- Holds one upright suction-cup stem beside a flat frame, and lets the stem be set nearer or farther by hand.
- Datum: the stem's axis. The stem is a threaded sleeve of 12 mm, pinched from above and below by nuts 17 mm across flats. It must slide freely when they are loose.
- Two M5 screws with 10 mm washers press the part up against the frame's flat underside. Both stand in one straight slot parallel to the frame's edge, and their spacing is open from 10 mm up.
- The screw line must be settable from 30 to 60 mm from the datum.
- A neighbouring stem, held in the same way, can stand 40 mm to the side. Inward, keep within 80 mm of the datum.
- Load at the stem: 7.4 N down in the lift, 11 N up when pressed on. Sag up to 0.3 mm.
- 2,400 a year.

Everything this part does lies in one plane, so it is a flat laser-cut strip of 2.5 mm S355, tumbled and nickel-plated, with no bends.

Two parallel slots, 19 mm apart, take one screw each. A single screw would let the strip swing. The slots' end centres lie 23 and 72 mm from the stem hole, which covers the 30 to 60 mm asked for with room to spare.

The strip is 31 mm wide. That leaves 3 mm of steel outside each slot, and 9 mm to the next strip when the stems are 40 mm apart. It ends 79 mm inward.

Across the slots 19 mm of width remains. With the screws at the far end, 7.4 N bends it 7.4 × 72.5³ / (3 × 210,000 × 24.7) = 0.2 mm.

The stem hole is plain, 12.5 mm, so the sleeve slides through. The outer end is a half circle round it, wide enough to seat the whole nut.

The part in FreeCAD (millimetres):

```python
"""Bracket."""

import math

import FreeCAD as App
import Part
from FreeCAD import Vector

SLOT_W = 6
BRACKET_W = 31
BRACKET_T = 2.5
BRACKET_TAIL = 79
BRACKET_R = 3
BRACKET_SLOT = (23, 72)
SCREW_PITCH = 19
STEM_HOLE = 12.5


def line(x1, y1, x2, y2):
    return Part.LineSegment(Vector(x1, y1, 0), Vector(x2, y2, 0)).toShape()


def arc(x1, y1, xm, ym, x2, y2):
    return Part.Arc(Vector(x1, y1, 0), Vector(xm, ym, 0), Vector(x2, y2, 0)).toShape()


def plate(edges):
    return Part.Face(Part.Wire(edges)).extrude(Vector(0, 0, BRACKET_T))


def slot(y):
    near, far = -BRACKET_SLOT[0], -BRACKET_SLOT[1]
    r = SLOT_W / 2
    return plate([
        line(far, y - r, near, y - r),
        arc(near, y - r, near + r, y, near, y + r),
        line(near, y + r, far, y + r),
        arc(far, y + r, far - r, y, far, y - r),
    ])


half = BRACKET_W / 2
left = -BRACKET_TAIL
r = BRACKET_R
k = r * (1 - math.sqrt(0.5))  # corner to middle of its arc, along each axis

outline = [
    line(left + r, -half, 0, -half),
    arc(0, -half, half, 0, 0, half),
    line(0, half, left + r, half),
    arc(left + r, half, left + k, half - k, left, half - r),
    line(left, half - r, left, -half + r),
    arc(left, -half + r, left + k, -half + k, left + r, -half),
]

bracket = plate(outline)
for y in (-SCREW_PITCH / 2, SCREW_PITCH / 2):
    bracket = bracket.cut(slot(y))
bracket = bracket.cut(Part.makeCylinder(STEM_HOLE / 2, BRACKET_T + 2, Vector(0, 0, -1)))

result = bracket
Part.show(result)
```
